- Takes two of the four M6 screws that clamp a sliding motor to a belt box, from inside, where no spanner reaches.
- Datum: the motor's axis. The two screws are 70.7 mm apart, on a line 35.4 mm from the axis and parallel to the sliding direction.
- The motor slides 2.5 mm to tension its belt, and the threads must move with it.
- Room: a pulley of 26 mm radius turns on the axis; the box's wall is 42 mm from it. At the far end the box closes 45.5 mm from the axis.
- Load: the screws' clamping pull. The belt pulls about 70 N at peak, plus its tension.
- Dry, enclosed. 3,200 a year, four an arm.

Loose nuts would turn and drop into the box. One bar with both threads can't turn, and it travels with the motor.

I laser cut it from 5 mm S235, tap it in a jig and zinc plate it. An M6 thread 5 mm long is about as long as a standard nut's, and the belt asks little of the clamping.

The bar is 11 mm wide. It lies between 29.9 and 40.9 mm from the axis, which clears the pulley by 3.9 mm and the wall by 1.1 mm. It is 81.7 mm long with fully round ends of 5.5 mm radius. With the motor slid right out, its end still stops 2.1 mm short of the box's end, and the round ends keep clear of the corners there.

The part in build123d (millimetres):

```python
"""Nut bar. The origin is midway between the two threads, on the face that is clamped to the box; x runs along the bar.
The motor's axis is parallel to z, 35.4 mm away in y."""

import math
from collections import namedtuple
from build123d import *

def on_z(z, x=0, y=0, way=1):
    return Plane((x, y, z), (1, 0, 0), (0, 0, way)).location


Holes = namedtuple("Holes", "places d depth kind through sink", defaults=("drill", True, None))
Flat = namedtuple("Flat", "at length width height radius", defaults=(0,))
PITCH = {3: 0.5, 4: 0.7, 5: 0.8, 6: 1, 8: 1.25, 10: 1.5, 12: 1.75, 16: 2}
LEAD_IN = 0.5
Motor = namedtuple("Motor", "side flange thick length cap pcd screw spigot shaft reach collar key end_screw sockets plug plate")
WRIST_MOTOR = Motor(80, 85, 8, 175, 4, 100, 6, 60, 10, 20, 6.5, (3, 1.2, 10), 4, ((4, -64), (12, -128)), 17, (0, -2, -40, 32, 24))
NUT_BAR = (11, 5)
MOTOR_SQUARE = WRIST_MOTOR.pcd / math.sqrt(2)
SIDES = (1, -1)


def corners(points):
    """Each corner of a polygon as one point, or as start, middle and end of an arc where a third number gives its radius."""
    found = []
    for before, (x, y, *radius), after in zip([points[-1], *points], points, [*points[1:], points[0]]):
        tip = Vector(x, y)
        if not radius:
            found.append([tip])
            continue
        u, v = ((Vector(*p[:2]) - tip).normalized() for p in (before, after))
        half = math.acos(u.dot(v)) / 2
        reach, bulge = radius[0] / math.tan(half), radius[0] / math.sin(half) - radius[0]
        found.append([tip + u * reach, tip + (u + v).normalized() * bulge, tip + v * reach])
    return found


def outline(points):
    area = sum(a[0] * b[1] - a[1] * b[0] for a, b in zip(points, [*points[1:], points[0]]))
    found = corners(points if area > 0 else points[::-1])
    edges = []
    for corner, following in zip(found, [*found[1:], found[0]]):
        edges += [Edge.make_three_point_arc(*corner)] if len(corner) == 3 else []
        edges.append(Edge.make_line(corner[-1], following[0]))
    return Face(Wire(edges))


def oblong(length, width, radius=0):
    with BuildSketch() as sketch:
        if 2 * radius >= width:
            SlotOverall(length, width)
        elif radius:
            RectangleRounded(length, width, radius)
        else:
            Rectangle(length, width)
    return sketch.face()


def turned(profile, at=Location(), mode=Mode.ADD):
    """Revolves a profile of (radius, height) about the z axis of a place."""
    revolve(at * Plane.XZ.location * outline(profile), Axis(at), mode=mode)


def prism(face, start, end, at=Location(), mode=Mode.ADD):
    extrude(at * Pos(0, 0, start) * face, end - start, dir=Plane(at).z_dir, mode=mode)


def drill_size(holes):
    return {"drill": holes.d, "ream": round(holes.d - (0.2 if holes.d <= 13 else 0.5), 1), "tap": round(holes.d - PITCH.get(holes.d, 0) + 0.01, 1)}[holes.kind]


def drill_depth(holes):
    """How deep the drill's full diameter goes: past the thread or the reamed length of a blind hole."""
    return holes.depth + (0 if holes.through else {"drill": 0, "ream": 1, "tap": 1.7 * PITCH.get(holes.d, 0)}[holes.kind])


def machine(cuts=None, holes=None):
    """Takes the seats, flats and holes of a piece's tables out of the part being built."""
    for cut in (cuts or {}).values():
        if isinstance(cut, Flat):
            prism(oblong(cut.length, cut.width, cut.radius), 0, cut.height, cut.at, Mode.SUBTRACT)
            continue
        r, top = cut.d / 2, cut.height
        mouth = [(r, top - LEAD_IN), (r + LEAD_IN, top)] if cut.fit else [(r, top)]
        turned([(cut.inner / 2, 0), (r, 0), *mouth, (cut.inner / 2, top)], cut.at, Mode.SUBTRACT)
    for group in (holes or {}).values():
        r, core, deep = group.d / 2, drill_size(group) / 2, drill_depth(group)
        mouth = [(0, group.sink[1]), (group.sink[0] / 2, group.sink[1]), (group.sink[0] / 2, 0)] if group.sink else [(0, 0)]
        end = [(0, -deep)] if group.through else [(core, -group.depth), (core, -deep), (0, -deep - 0.6 * core)][2 * (core == r):]
        tool = Solid.revolve(Plane.XZ.location * outline([*mouth, (r, 0), (r, -group.depth), *end]), 360, Axis.Z)
        add([at * tool for at in group.places], mode=Mode.SUBTRACT)


NUT_BAR_HOLES = {"motor screws": Holes([on_z(NUT_BAR[1], side * MOTOR_SQUARE / 2) for side in SIDES], WRIST_MOTOR.screw, NUT_BAR[1], "tap")}

wide, thick = NUT_BAR
with BuildPart() as bar:
    prism(oblong(MOTOR_SQUARE + wide, wide, wide / 2), 0, thick)
    machine(holes=NUT_BAR_HOLES)

result = bar.part
```
